This is the upper surface of the straight middle section of a survey drone's wing, 1,000 mm in span. The ribs inside have a chord of 276 mm, 12% thick with 3% camber. Measure x from the middle and y aft from the ribs' nose. On each side, from x 52 to 455, six spanwise webs of 3 mm foam at y 38 to 222 support the surface, at most 37 mm apart face to face; the middle lies under a fairing. It also meets the lower skin along the trailing edge and laps on a strip at the nose.

M5 bolts with 9.5 mm heads go in from above at x ±42 and ±465, y 50 and 180. M4 screws with 7 mm heads go in at x ±491, y 38. Air load averages 640 Pa at 3 g. The surface sits in the sun, from −20 to 70 °C. Sixty a year; the shop can't laminate.

Polycarbonate sheet stays stiff at 70 °C and survives knocks. At 60 a year, vacuum forming needs only one simple mould. The mould is hollow, so the outer face copies it and any change in thickness falls on the glued side.

The wall is 1.0 mm. Air load hardly matters: 640 Pa on a 37 mm strip with held edges bends it to under 0.5 MPa. Heat decides. If the frame inside holds the skin's length, 50 K squeezes it by 0.33%; a 37 mm strip buckles at about 0.28% with hinged edges and 0.49% with clamped ones. Thin foam webs can't clamp it: neighbouring strips bow opposite ways and the skin turns over the web between them, so the hinged figure counts. Glued at 20 °C, the skin may ripple between the webs in full sun. Skin and frame must therefore be kept at 35 °C until the glue has set; 35 K then squeezes the skin by 0.23%, and at −20 °C it is stretched by 0.36%, under 10 MPa, which polycarbonate bears. It still relies on a sound bond along each web. Behind the last web 52 mm run free to the trailing edge, and may ripple in the sun.

The section is constant and opens toward the chord plane, so it leaves the mould freely. The edges stop just short of that plane to leave room for glue. Eight holes of 11 mm pass the bolt heads and two of 9 mm the screw heads; all are routed after forming.

The part in build123d (millimetres):

```python
"""Centre upper skin."""

import math
from collections import namedtuple
from build123d import *

AHEAD = (0, -1, 0)
SIDES = (1, -1)
CUT = Mode.SUBTRACT
FAR = 700  # past the end of any piece
SKIN_BOND = 0.18
WELL = {2: 4.8, 3: 6.4, 4: 8, 5: 11}  # room for a head
Foil = namedtuple("Foil", "front rear thick camber")
CHORD, THICK, CAMBER, SKIN, EDGE_LAND = 276, 0.12, 0.03, 1.0, 0.25
BREAK_X = 500
PITOT_X = -342
PITOT_Y = 68
STATIC_Y = -4
TOTAL_Y = 1
MAST_SPIGOT = (12, 7)
BOOM_X = 465
BOLT_X = 42
BOLTS = ((50, -11.7), (180, -7.7))
END_RIB_W = 18
BUSH_D = 13
LANE_Y = 140.5
DRIVE_SOCKET = (15, 46, 13)
POD_PLUG_X = 14
AIR_DATA_WINDOW = (50, 32)
LOCK_Y = 38


def block(x0, x1, y0, y1, z0, z1, mode=Mode.ADD, at=Location()):
    with Locations(at * Pos((x0 + x1) / 2, (y0 + y1) / 2, (z0 + z1) / 2)):
        Box(abs(x1 - x0), abs(y1 - y0), abs(z1 - z0), mode=mode)


def steps(a, b, count):
    return [a + (b - a) * k / count for k in range(count + 1)]


def spline(points, tangents=None):
    return Edge.make_spline(points, tangents, parameters=list(range(len(points))), scale=False)


def closed(*runs):
    """A face bounded by runs in turn, joined by straight lines. A run is an edge or a point."""
    ends = [(r @ 0, r @ 1) if isinstance(r, Edge) else (Vector(r), Vector(r)) for r in runs]
    edges = []
    for run, (_, end), (start, _) in zip(runs, ends, ends[1:] + ends[:1]):
        edges += [run] * isinstance(run, Edge) + ([Edge.make_line(end, start)] if (end - start).length > 1e-6 else [])
    return Face(Wire(edges))


ROOT_FOIL = Foil(0, CHORD, THICK, CAMBER)


def height(foil, y, side):
    """Upper (1) or lower (-1) face of a four-digit section, or its camber line (0)."""
    chord = foil.rear - foil.front
    t = max((y - foil.front) / chord, 0)
    half = 5 * foil.thick * (0.2969 * math.sqrt(t) - 0.126 * t - 0.3516 * t ** 2 + 0.2843 * t ** 3 - 0.1036 * t ** 4)
    return chord * (5 * foil.camber * t * (1 - t) * (1 - 0.45 * t) + side * half) + side * EDGE_LAND * t


def flank(x, foil, side, offset=0.0, end=None, way=1):
    """One face of the section from the nose back to end (or forward, way -1), offset outward."""
    chord, points = foil.rear - foil.front, []
    reach = ((end or foil.rear) - foil.front)
    for u in steps(0, 1, 16):
        y = foil.front + reach * u * u
        normal = Vector(0, -side * (height(foil, y + 0.001, side) - height(foil, y, side)), side * 0.001).normalized() if u else Vector(AHEAD)
        points.append(Vector(x, y + offset * (reach / chord * u * u) ** 4, height(foil, y, side)) + normal * offset)
    return spline(points[::way])


def glue_line(z=0):
    """Trims a skin back from the parting."""
    block(-2 * FAR, 2 * FAR, -FAR, FAR, z - SKIN_BOND / 2, z + SKIN_BOND / 2, CUT)


def skin_face(x, foil, side):
    outside = flank(x, foil, side, SKIN, way=-1)
    return closed(flank(x, foil, side), (x, foil.rear, 0), (x, (outside @ 0).Y, 0), outside)


def skin_cuts(side):
    """Holes and windows of a centre skin: x, y, width, length, corner radius."""
    bolts = [(way * x, y) for way in SIDES for x in (BOLT_X, BOOM_X) for y, _ in BOLTS]
    if side > 0:
        return [(x, y, WELL[5], WELL[5], WELL[5] / 2) for x, y in bolts] + [(way * (BREAK_X - END_RIB_W / 2), LOCK_Y, 9, 9, 4.5) for way in SIDES]
    plugs = [(x, LANE_Y, width + 3, DRIVE_SOCKET[1] + 3, 3) for x, width in ((0, 2 * POD_PLUG_X + DRIVE_SOCKET[0]), (BOOM_X, DRIVE_SOCKET[0]), (-BOOM_X, DRIVE_SOCKET[0]))]
    air_data = [(PITOT_X, PITOT_Y + (STATIC_Y + TOTAL_Y) / 2, MAST_SPIGOT[1] + 1, MAST_SPIGOT[0] + 1, 3.5), (0, BOLTS[0][0] + 5, *AIR_DATA_WINDOW, 8)]
    return [(x, y, BUSH_D + 1, BUSH_D + 1, (BUSH_D + 1) / 2) for x, y in bolts] + plugs + air_data


side = 1

with BuildPart() as skin:
    loft([skin_face(x, ROOT_FOIL, side) for x in steps(-BREAK_X, BREAK_X, 16)])
    glue_line()
    with BuildSketch():
        for x, y, width, length, radius in skin_cuts(side):
            with Locations((x, y)):
                Circle(radius) if width == 2 * radius else RectangleRounded(width, length, radius)
    extrude(amount=40, both=True, mode=CUT)

result = skin.part
```
